This lever props a breaker's pawl and lets it go on any trip. Datum: its 2 mm pivot pin and the pole's middle plane, contacts just touching; (forward, up), depth toward the base, in mm.

- Pawl's nose: corner (7.1, -3.8), depth -4.9 to -3; pushes 3.8 N toward the pivot
- Bimetal finger: top at 8.8 up, -11.2 to -8 forward, depth 2.4 to 4; rises
- Striker: 1.6 mm rod at -8, depth 0, rising 3.6 from -7.6; the blow must go on to the contact, lower edge -2.3, depth ±0.75
- Trip slider's pin: 2.2 mm, at (-0.9, 6.5), depth -4.4 to 4.4 in both poles and on through the cover's wall in one, the base's in the other; moves forward
- Return spring: 1.8 mm inside, pressing down at -4 from a seat at 6.3
- Window: at (16.3, -4.6), depth below -1.9; shows red when closed
- Room on the pin: depth -5.1 to -0.9
- Contact carrier, on the same pin: its flag, 14.1 to 15.2 from the pin, ends 6° below forward and stops this lever while the pawl is away; the contact hangs on the carrier's peg, and this lever must keep it there

The heater nearby runs at an estimated 115 °C. 400,000 a year.

Three triggers must turn one lever, and the finger and the striker work outside its plate's depth, so it is a flat 2.7 mm plate with pegs and an arm. I mould it in PPS-GF40, which keeps its size beside the heater, and gate it far from the step.

The step is 0.85 mm high and 8.1 mm from the pivot, so a turn of 0.85 / 8.1 = 6° frees the pawl. Its face stands square to the pawl's push, which points at the pivot; apart from the light return spring, only friction resists the trip.

A 1.6 mm peg, 6.2 mm long, reaches across to the bimetal finger, which lifts it without a pull rod. A 2.4 mm peg stands over the striker. It needs 8 x 0.85 / 8.1 = 0.8 mm to free the pawl, then runs on into the contact's lower edge.

An upright arm stands 0.2 mm ahead of the slider's pin. The front end widens into a curved red flag behind the window. A square pip centres the return spring.

CAD program (FreeCAD, mm):

```python
"""Latch."""

import math

import FreeCAD as App
import Part
from FreeCAD import Vector

DRAFT = 0.5
BIMETAL_W = 6
BIMETAL_Z = 1
BORE = 2.1
CARRIER_Z, LATCH_Z, CONTACT_T = (0.9, 3.9), (-4.9, -2.2), 1.5
PAWL_PIN = (10.3, 3)
HEAT_PEG, LATCH_KNEE, STRIKE_PEG, LATCH_ARM, STRIKE_ARM, LATCH_HUB = (-9.8, 11.3), (-11.5, 3), (-8, -4.8), 1.6, 2.4, 5.4
CATCH_ANGLE = -25
CATCH_DEPTH = 0.85
PAWL_RIM = 7.5
NOSE_TOP = -3
WEB_X = -2
LATCH_SEAT = (-3.95, 0.8)
FLAG_R = 15.2
FLAG_T = 1.1
ON_FLAG = (-32, -7.5)
COUPLER_D = 2.2
COUPLER_FACE = 8.2
COUPLER_SLACK = 0.2


def turned(point, angle):
    return App.Rotation(Vector(0, 0, 1), angle).multVec(Vector(*point))


CATCH = turned(PAWL_PIN, -CATCH_ANGLE) - Vector(0, PAWL_RIM, 0)  # the throat of the latch's step, along its arm


def outline(points):
    """A face from corners (x, y)."""
    corners = [Vector(*p) for p in points]
    return Part.Face(Part.makePolygon(corners + corners[:1]))


def box(x0, y0, x1, y1, z0, z1):
    return Part.makeBox(x1 - x0, y1 - y0, z1 - z0, Vector(x0, y0, z0))


def disc(centre, d, z0, z1):
    return Part.makeCylinder(d / 2, z1 - z0, Vector(centre[0], centre[1], z0))


def prism(face, z0, z1):
    """Extrudes a face of the XY plane from z0 to z1."""
    return face.translated(Vector(0, 0, z0)).extrude(Vector(0, 0, z1 - z0))


def sector(angles, inner):
    """A slice of a ring about the pivot, out to the flags behind the window."""
    a0, a1 = angles
    middle = (a0 + a1) / 2
    outer_arc = Part.Arc(*[turned((FLAG_R, 0), a) for a in (a0, middle, a1)]).toShape()
    inner_arc = Part.Arc(*[turned((inner, 0), a) for a in (a1, middle, a0)]).toShape()
    side_1 = Part.makeLine(turned((FLAG_R, 0), a1), turned((inner, 0), a1))
    side_0 = Part.makeLine(turned((inner, 0), a0), turned((FLAG_R, 0), a0))
    return Part.Face(Part.Wire([outer_arc, side_1, inner_arc, side_0]))


def arm(start, end, width):
    """A straight bar between two centres, with square ends."""
    start, end = Vector(*start), Vector(*end)
    along = end - start
    side = Vector(-along.y, along.x, 0) * (width / 2 / along.Length)
    return outline([start - side, end - side, end + side, start + side])


low, high = LATCH_Z
x, y, (seat_x, seat_y), back = CATCH.x, CATCH.y, LATCH_SEAT, WEB_X + COUPLER_D + COUPLER_SLACK

# The throat rests on the pawl's nose, so the step alone sets the overlap; the load points at the pivot
step = outline([(0, -2.4), (x + 1.8, y - 1.8), (FLAG_R - 0.5, y - 1.2), (FLAG_R - 0.5, y), (x, y), (x, y + CATCH_DEPTH), (0, y + CATCH_DEPTH)])
step = step.rotated(Vector(0, 0, 0), Vector(0, 0, 1), CATCH_ANGLE)
solids = [prism(step, low, high)]
solids.append(prism(sector(ON_FLAG, FLAG_R - FLAG_T), low, high))  # fills the window while the contacts are closed; it rests on the carrier's flag while the pawl is away

# Arms for the striker and for the bimetal, which lifts its peg without a pull rod
for start, end, width in (((0, 0), STRIKE_PEG, STRIKE_ARM), (STRIKE_PEG, LATCH_KNEE, STRIKE_ARM), (LATCH_KNEE, HEAT_PEG, LATCH_ARM)):
    solids.append(prism(arm(start, end, width), low, high))
solids.append(disc(LATCH_KNEE, STRIKE_ARM, low, high))
solids.append(disc(HEAT_PEG, LATCH_ARM, low, high))

# Hub and spring seat, which also keep the contact on the carrier's peg
solids.append(disc((0, 0), LATCH_HUB, low, -CARRIER_Z[0] - 0.1))
solids.append(box(seat_x - 1.2, -2, 0, seat_y, low, -CARRIER_Z[0] - 0.1))

coupler = outline([(back, 0), (back + 1.7, 0), (back + 1.2, COUPLER_FACE), (back, COUPLER_FACE)])
solids.append(prism(coupler, NOSE_TOP + 0.2, -CARRIER_Z[0] - 0.1))  # for the coupler
solids.append(box(seat_x - 0.55, 0, seat_x + 0.55, seat_y + 1.2, low + 0.8, high - 0.8))  # pip for the latch spring

peg_h = BIMETAL_Z + BIMETAL_W / 2 - high
peg_top = LATCH_ARM / 2 - peg_h * math.tan(math.radians(DRAFT))
solids.append(Part.makeCone(LATCH_ARM / 2, peg_top, peg_h, Vector(HEAT_PEG[0], HEAT_PEG[1], high)))
solids.append(disc(STRIKE_PEG, STRIKE_ARM, low, CONTACT_T / 2))  # the struck peg goes on to knock the contact open

latch = solids[0].multiFuse(solids[1:])
latch = latch.cut(disc((0, 0), BORE, low - 1, 1))

result = latch.removeSplitter()
Part.show(result)
```
